People may be touched by this small filming quadcopter, so a soft ring surrounds its ducts. Datum: aircraft centre on the floor; x left, y aft, z up; mm.

- Four ducts, 27.7 outside radius, at (±30.05, ±30.05); their rim, of 30.3 radius, starts at z 17.
- Plate eyes, 2.8 radius, at (±50.35, ±50.35), with their screw heads down to z 1.2
- Cradle bosses, 2.9 radius, at (±24.6, -63.4), running back to the ducts
- Webs between the ducts at each side, out to x ±35.5
- Camera lugs at the nose, out to x ±11.5; the camera looks forward between them, and its side screws must stay reachable.
- Transmitter at the tail, out to x ±20.7 near y 60 and back to y 62.7; its leads reach y 66
- Outline within 160 x 160
- The 170 g aircraft lands on this ring and may hit a wall at 1.5 m/s.
- 500 a year

The ring has to give on contact, weigh little and stretch over the ducts. EVA foam does all three. Leaving it open by 25 mm at the nose clears the camera lugs and turns inside and outside into one continuous outline, laser-cut from 17 mm sheet.

That thickness fills the height from floor to rim, so the rim's overhang keeps the foam down and the screw heads stay off the floor. Nothing beneath the foam holds it up, so it is glued to the ducts at the sides and tail only. The free nose ends can be folded back to reach the camera's screws.

Inside, the foam follows the ducts, with pockets for the plate eyes, cradle bosses and transmitter. Tongues reach in between the ducts at the waist. Outside it measures about 140 x 147 mm. The foam is thinnest, about 4 mm, outside the cradle bosses and the rear plate eyes. To hold a 0.19 J bump to 48 N it would have to crush completely there, so both places need a test.

The model, in FreeCAD:

```python
"""Bumper."""

import math
import FreeCAD as App
import Part
from FreeCAD import Vector

WHEELBASE = 85
MOTOR_XY = WHEELBASE / 2 / math.sqrt(2)
SPOKE_REACH = 28.7
EYE_R = 2.8
CORNER_XY = MOTOR_XY + SPOKE_REACH / math.sqrt(2)
DUCT_R = 27.7
NOSE_BOSS = (24.6, -63.4)
NOSE_BOSS_R = 2.9
FOAM_T = 17
NOSE_GAP = 25
FOAM_EDGE = [(15.5, -64.3, 5), (27.5, -75.2, 13), (70.8, -48.4, 13), (59.6, -1, 70), (71.8, 41.4, 13), (33.5, 75, 14), (18, 74, 40)]  # x, y, radius
TAIL_BAY = [(26, 55.5), (19.6, 66.4)]
FOAM_PLAY, TONGUE_X = 0.3, 36
ROTORS = [(-1, 1, 1, 28), (-1, -1, -1, 33), (1, 1, -1, 10), (1, -1, 1, 68)]  # side, end, hand (1: anticlockwise from above), blade angle
MOTORS = [(side * MOTOR_XY, end * MOTOR_XY) for side, end, _, _ in ROTORS]
CORNERS = [(side * CORNER_XY, end * CORNER_XY) for side, end, _, _ in ROTORS]
NOSE_BOSSES = [NOSE_BOSS, (-NOSE_BOSS[0], NOSE_BOSS[1])]


def rounded_polygon(corners):
    """A closed wire through corners given as x, y, radius."""
    points = [Vector(x, y, 0) for x, y, _ in corners]
    arcs = []
    for i, (_, _, radius) in enumerate(corners):
        point = points[i]
        back = (points[i - 1] - point).normalize()
        ahead = (points[(i + 1) % len(points)] - point).normalize()
        half = back.getAngle(ahead) / 2
        reach = radius / math.tan(half)
        middle = point + (back + ahead).normalize() * (radius / math.sin(half) - radius)
        arcs.append((point + back * reach, middle, point + ahead * reach))
    edges = []
    for i, (start, middle, end) in enumerate(arcs):
        edges.append(Part.LineSegment(arcs[i - 1][2], start).toShape())
        edges.append(Part.Arc(start, middle, end).toShape())
    return Part.Wire(edges)


edge = FOAM_EDGE + [(-x, y, radius) for x, y, radius in reversed(FOAM_EDGE)]
foam = Part.Face(rounded_polygon(edge)).extrude(Vector(0, 0, FOAM_T))

room = [Part.makeCylinder(DUCT_R, FOAM_T, Vector(x, y, 0)) for x, y in MOTORS]
room.append(Part.makeBox(2 * TONGUE_X, 2 * MOTOR_XY, FOAM_T, Vector(-TONGUE_X, -MOTOR_XY, 0)))
room.append(Part.makeBox(NOSE_GAP, WHEELBASE, FOAM_T, Vector(-NOSE_GAP / 2, -WHEELBASE, 0)))
tail = [(0, 0), *TAIL_BAY, *[(-x, y) for x, y in reversed(TAIL_BAY)], (0, 0)]
room.append(Part.Face(Part.makePolygon([Vector(x, y, 0) for x, y in tail])).extrude(Vector(0, 0, FOAM_T)))
room += [Part.makeCylinder(EYE_R + FOAM_PLAY, FOAM_T, Vector(x, y, 0)) for x, y in CORNERS]
slot_r = NOSE_BOSS_R + FOAM_PLAY / 2
for x, y in NOSE_BOSSES:
    room.append(Part.makeCylinder(slot_r, FOAM_T, Vector(x, y, 0)))
    room.append(Part.makeBox(2 * slot_r, 4 * NOSE_BOSS_R, FOAM_T, Vector(x - slot_r, y, 0)))

room = room[0].multiFuse(room[1:]).removeSplitter()
result = foam.cut(room).removeSplitter()
Part.show(result)
```
